Where a worm shaft leaves its gear case, a closure is needed that keeps grease in and hose water out, on 80 cases a year. The case's end face is at least 40 mm square round the shaft; four M4 threads sit 15.5 mm to each side of the axis and 15.5 mm up and down. A 15 x 32 x 9 bearing ends flush with that face, its inner ring 20.4 mm across, and the worm can push it outward with 1,330 N. The shaft is 10 mm thick there and stands out 22 mm, of which a hand knob needs the last 13; a lip seal 10 x 22 x 7 is to be used.

One flat plate can do three jobs here: hold the seal, keep the bearing in and close the case. The knob leaves 9 mm of shaft, and the seal is 7 mm wide, so the plate is 8 mm thick. Pressed in flush outside, the seal stays 1 mm clear of the turning inner ring.

The 22 mm bore for the seal also suits the bearing. It clears the 20.4 mm inner ring and still overlaps the outer one, which rests on the plate's back. The worm's push of 1,330 N goes into four screws, about 330 N each.

The plate is 40 mm square with 4 mm corners, laser cut from aluminium 6061. Only what the seal and screws need is machined: the bore is reamed, since a laser edge would leak, and the 4.5 mm holes are drilled. A sharp edge would shave the seal's rim as it is pressed in, so the bore's back edge has a chamfer 1 mm deep at 20 degrees to the axis, 22.7 mm wide at its mouth; the seal goes in from the back and keeps its full 7 mm of seat. Anodising protects it from water. Flange sealant on the flat back does for a gasket.

CAD program (CadQuery, mm):

```python
"""Worm cover."""

import math
import cadquery as cq

BOSS_BOLT = 15.5
CLEAR = {3: 3.4, 4: 4.5, 5: 5.5, 6: 6.6, 8: 9, 10: 11, 12: 13, 16: 17.5}

WORM_COVER_T, WORM_SEAL = 8, (10, 22, 7)
SEAL_LEAD_IN = (1, 20)  # chamfer at the back of the seal's bore: depth, and degrees to the axis


def make_worm_cover():
    """Holds the worm's lip seal; its back, at z = 0, is set on the case with flange sealant."""
    r, (depth, angle) = WORM_SEAL[1] / 2, SEAL_LEAD_IN
    mouth = r + depth * math.tan(math.radians(angle))
    lead_in = (
        cq.Workplane("XZ")
        .polyline([(0, 0), (mouth, 0), (r, depth), (0, depth)])
        .close()
        .revolve(360, (0, 0), (0, 1))
    )
    return (
        cq.Workplane("XY")
        .rect(40, 40)
        .extrude(WORM_COVER_T)
        .edges("|Z")
        .fillet(4)
        .cut(cq.Workplane("XY").circle(r).extrude(WORM_COVER_T))
        .cut(lead_in)
        .cut(
            cq.Workplane("XY")
            .rarray(2 * BOSS_BOLT, 2 * BOSS_BOLT, 2, 2)
            .circle(CLEAR[4] / 2)
            .extrude(WORM_COVER_T)
        )
    )


result = make_worm_cover()
```
